The upper punches of our rotary tablet press hang by their heads on a fixed ring track. Please design its level stretch, from 12° to 120° round the turret. Heights count from the underside of the hub's flange, radii from the turret axis.

- **Hub:** flange 12 mm thick, rim 304 mm across. Screw ways out to radius 131 stay open. A guide turns 5 mm below the flange.
- **Punches:** 0.5 kg each, on radius 185, passing at 2 m/s. Under each head is a 30° cone. On the deepest punch it crosses radius 172 at 11.5 mm.
- **Next segments:** lip edge at radius 172, height 10.7 mm. The one from 120° stands 53 mm high and unbolts too.
- **Rolls at 35° and 115°:** inner sides at radius 165, lowest point 19.6 mm. For service their forks drop to 16 mm, from radius 128 outward and 52 mm to each side along the track.
- **Oil:** a metered 4 mm line arrives from above at radius 156, 75°. The heads need it.

We build 40 a year.

The forks can drop to 16 mm only if this stretch comes away. It is therefore a segment of its own, held on the flange by three M8 screws from above. A skirt fits round the flange's rim and centres it. Taking it off frees the fork at 35°. The fork at 115° reaches round to 137°, 17° past my joint, so the next segment must come off too before that fork drops.

I mill it from 42CrMo4, then have it nitrided and polished, because the heads slide on it at 2 m/s.

The lip's edge lies at 10.7 mm, 0.8 below the deepest punch's cone, so the rolls alone set the depth under them. Its top slopes at 30° like the cone. At 13.9 mm it passes 5.7 under the rolls. The wall ends at radius 163.5, 1.5 from their sides, and begins at 132, clear of the screw ways.

Oil enters an M6 port, goes down a 3 mm way and leaves through a 2.5 mm hole at 16 mm, just above the lip. The passing heads wipe it along.

The model, in CadQuery:

```python
"""Press rail. The punch heads hang on its lip. With it and the rolls off, the fork at 35 degrees drops for service; the one at 115 degrees needs the lift cam off too."""

from math import cos, radians, sin, tan
import cadquery as cq


def polar(r, angle, about=(0, 0)):
    return about[0] + r * cos(radians(angle)), about[1] + r * sin(radians(angle))


TABLE_Z = 1190
PITCH_R = 185
PUNCH_L = 133.6
PUNCH_HEAD_D = 31.6
HEAD_RIM = 6.5
HEAD_ANGLE = 30
PENETRATION = 5
LIP_R = 13
LIP_H = 7
LIP_SLOPE = 5.5
UPPER_TRACK = {"Press rail": (12, 120), "Lift cam": (120, 210), "Top rail": (210, 314), "Lowering rail": (314, 372)}  # bolt-on segments
TRACK_WALL_R = 132
TRACK_SEAT = (152, 12)
TRACK_SCREW_Z = 31
TRACK_JOINT = 0.03
TRACK_SCREWS = {name: [polar(143, a) for a in (start + 6, (start + end) / 2, end - 6)] for name, (start, end) in UPPER_TRACK.items()}
LIP_PLAY = 0.8
OILER_AT = 75
OILER_R = 156
OIL_WAY = 3
OIL_PORT_Z = 1315
UPPER_CAM_Z = 1299
UPPER_CAM_TOP = 1352
CAM_DRUM_R = PITCH_R - 21.5
PITCH = {3: 0.5, 4: 0.7, 5: 0.8, 6: 1, 8: 1.25, 10: 1.5, 12: 1.75, 16: 2, 20: 2.5, 30: 3.5}
CORE = {3: 2.5, 4: 3.3, 5: 4.2, 6: 5, 8: 6.8, 10: 8.5, 12: 10.2, 16: 14, 20: 17.5, 30: 26.5}
CLEAR = {3: 3.4, 4: 4.5, 5: 5.5, 6: 6.6, 8: 9, 10: 11, 12: 13.5, 16: 17.5}
COUNTERBORE = {5: 9.5, 6: 11, 8: 15}


def under_head(r):
    """From a punch's end to the cone under its head, at radius r."""
    return HEAD_RIM + (PUNCH_HEAD_D / 2 - r) * tan(radians(HEAD_ANGLE))


def track_span(name):
    start, end = UPPER_TRACK[name]
    return start + TRACK_JOINT, end - TRACK_JOINT


name = "Press rail"

edge, rise, (start, end), top = PITCH_R - LIP_R, LIP_SLOPE * tan(radians(HEAD_ANGLE)), track_span(name), UPPER_CAM_TOP - UPPER_CAM_Z
flange, thick = TRACK_SEAT

# Under the rolls the lip lies LIP_PLAY clear of the deepest punch.
lip_height = TABLE_Z - PENETRATION - LIP_PLAY + PUNCH_L - under_head(LIP_R) - UPPER_CAM_Z

# It stands on the upper cam's flange, and its skirt locates it on the flange's rim.
profile = [
    (TRACK_WALL_R, thick),
    (flange, thick),
    (flange, 0),
    (CAM_DRUM_R, 0),
    (CAM_DRUM_R, lip_height - LIP_H),
    (edge, lip_height - LIP_H),
    (edge, lip_height),
    (edge - LIP_SLOPE, lip_height + rise),
    (CAM_DRUM_R, lip_height + rise),
    (CAM_DRUM_R, top),
    (TRACK_WALL_R, top),
]
segment = (
    cq.Workplane("XZ")
    .polyline(profile)
    .close()
    .revolve(end - start, (0, 0, 0), (0, 1, 0))
    .rotate((0, 0, 0), (0, 0, 1), start)
    .copyWorkplane(cq.Workplane("XY", origin=(0, 0, top)))
    .pushPoints(TRACK_SCREWS[name])
    .cboreHole(CLEAR[8], COUNTERBORE[8], top - TRACK_SCREW_Z)
)

# metered oil wells out on the lip, and the punch heads wipe it along
oiler = [polar(OILER_R, OILER_AT)]
segment = (
    segment.pushPoints(oiler)
    .hole(6, 8)
    .pushPoints(oiler)
    .hole(CORE[6], 8 + 2 * PITCH[6])
    .pushPoints(oiler)
    .hole(OIL_WAY, top - (OIL_PORT_Z - UPPER_CAM_Z - 2))
)
oil_port = (
    cq.Workplane("YZ", origin=(OILER_R, 0, OIL_PORT_Z - UPPER_CAM_Z))
    .circle((OIL_WAY - 0.5) / 2)
    .extrude(CAM_DRUM_R + 1 - OILER_R)
    .rotate((0, 0, 0), (0, 0, 1), OILER_AT)
)

result = segment.cut(oil_port)
```
